We need a strong M8 thread in the wall of a square sliding sleeve, in two places per sleeve: 1,200 a year.

The sleeve's wall is 4 mm thick, with a 12 mm hole at each place. Inside slides a tube. On one side a hand knob with a 20 mm long M8 screw must clamp on the tube's face, 6 mm below the sleeve's outer surface. On the other side an M8 × 16 socket screw must pass at least 3 mm into a hole in the tube, whose face there lies 4 mm below the sleeve's outer surface. That screw holds the sleeve along the tube against up to 2.9 kN.

Nothing may stand proud inside the sleeve. The knob is worked daily, in the wet.

Four millimetres of wall would give an M8 screw about three turns of thread, too little for a knob that is used daily. This turned S355 nut, welded to the sleeve and then plated, gives 11 mm, nearly nine turns.

A spigot of 11.8 mm centres it in the 12 mm hole for welding. The spigot is 3 mm long, so it ends 1 mm short of the sleeve's inner face and can't scrape the tube.

The head is 20 mm across, which leaves a ledge for the weld, and 8 mm high. With that height the 16 mm screw reaches 16 − 8 − 4 = 4 mm into the tube, and the knob still has 6 mm of thread left for clamping. Even without its weld the spigot would bear only 2,900 / (11.8 × 3) = 82 MPa.

The model, in CadQuery:

```python
"""Holder nut."""

import cadquery as cq

ARM_WALL = 4
HOLDER_NUT = (20, 8, 12)

# Welded to the sleeve, for the knob in front and the screw behind
rim, height, spigot = HOLDER_NUT[0] / 2, HOLDER_NUT[1], HOLDER_NUT[2] / 2 - 0.1

result = (
    cq.Workplane("XZ")
    .polyline([
        (4, 1 - ARM_WALL),
        (spigot, 1 - ARM_WALL),
        (spigot, 0),
        (rim, 0),
        (rim, height - 1),
        (rim - 1, height),
        (4, height),
    ])
    .close()
    .revolve(360, (0, 0, 0), (0, 1, 0))
)
```
